Six edge sensors hang at the front and rear of a solar-panel robot and look down at the glass. Each needs shielding from knocks, low sun and spray, on both long sides and round its window.

The sensor is 60 long, 20 thick and 40 high. Measured down from its top: two M4 screws run through its thickness at 9 mm, 40 apart; an M12 plug leaves one end at 16 mm, with a nut 15 across; setting knobs occupy the other end from 7 to 31 mm; the window's face is at 41 mm. Plug and knobs must stay within reach. The plug points left on some sensors and right on others.

The same screws clamp shield and sensor to a flat bracket behind. Go no lower than 60 mm below the sensor's top. We build 100 robots a year.

One shape can do all of it if two of them face each other, turned half round. Each has a long side and one end wall; together they close a ring round the window. Left and right plugs then need no second version.

I cut it from 1.5 mm aluminium 5052, fold it once and powder coat it. The side is 70 × 52 mm and reaches 10 mm below the window.

The end wall starts 31 mm below the sensor's top, so the plug's nut and the setting knobs stay open above it. It is 21 mm wide and stops 0.5 mm short of the other shield. Inside, the ring is 67 mm long, which leaves 3.5 mm at each end of the sensor.

A small relief, 1.5 mm high, frees the fold from the flat part above. The upper corners have a 5 mm radius, and the two screw holes are 4.5 mm.

CAD program (build123d, mm):

```python
"""Sensor shield. A side and an end wall; two of them close round the sensor.

z = 0 is the shield's upper edge, 1 mm above the sensor's top; x = y = 0 is the sensor's middle.
"""

from build123d import *

SKIN = 1.5
SENSOR_THICK = 20
SENSOR_HOLES = 40
SENSOR_HOLE_DOWN = 10
SHIELD_LONG, SHIELD_HIGH, SHIELD_WALL_DOWN = 70, 52, 32
LEFT = (-1, 0, 0)
UP = (0, 0, 1)


def folded(points, thick, radius, on):
    """Section of a folded sheet: the points are the corners of one face, and the metal lies to their right."""
    corners = [Vector(*p) for p in points]
    ways = [(b - a).normalized() for a, b in zip(corners, corners[1:])]
    rights = [Vector(w.Y, -w.X) for w in ways]
    back = [p + (a + b) * (thick / (1 + a.dot(b))) for p, a, b in zip(corners, rights[:1] + rights, rights + rights[-1:])]
    with BuildSketch(on) as section:
        Polygon(*back, *corners[::-1], align=None)
        for k in range(1, len(corners) - 1):
            outer, inner = (corners[k], back[k]) if ways[k - 1].cross(ways[k]).Z < 0 else (back[k], corners[k])
            fillet(section.vertices().sort_by_distance(inner)[0], radius)
            fillet(section.vertices().sort_by_distance(outer)[0], radius + thick)
    return section.sketch


SHIELD_X = SENSOR_THICK / 2 + SKIN
SENSOR_SCREWS = [(side * SENSOR_HOLES / 2, -SENSOR_HOLE_DOWN) for side in (-1, 1)]

end = SHIELD_LONG / 2
with BuildPart() as shield:
    section = folded([(SHIELD_X, end), (SHIELD_X, -end), (0.5 - SENSOR_THICK / 2, -end)], SKIN, SKIN, Plane.XY.offset(-SHIELD_HIGH))
    extrude(section, amount=SHIELD_HIGH - SHIELD_WALL_DOWN, dir=UP)
    with BuildSketch(Plane.YZ.offset(SHIELD_X)) as side:
        Rectangle(SHIELD_LONG, SHIELD_WALL_DOWN, align=(Align.CENTER, Align.MAX))
        fillet(side.vertices().group_by(Axis.Y)[-1], 5)
        with Locations((-end, -SHIELD_WALL_DOWN)):
            Rectangle(8, SKIN, align=(Align.CENTER, Align.MIN), mode=Mode.SUBTRACT)  # bend relief
        with Locations(*SENSOR_SCREWS):
            Circle(4.5 / 2, mode=Mode.SUBTRACT)
    extrude(amount=SKIN, dir=LEFT)

result = shield.part
```
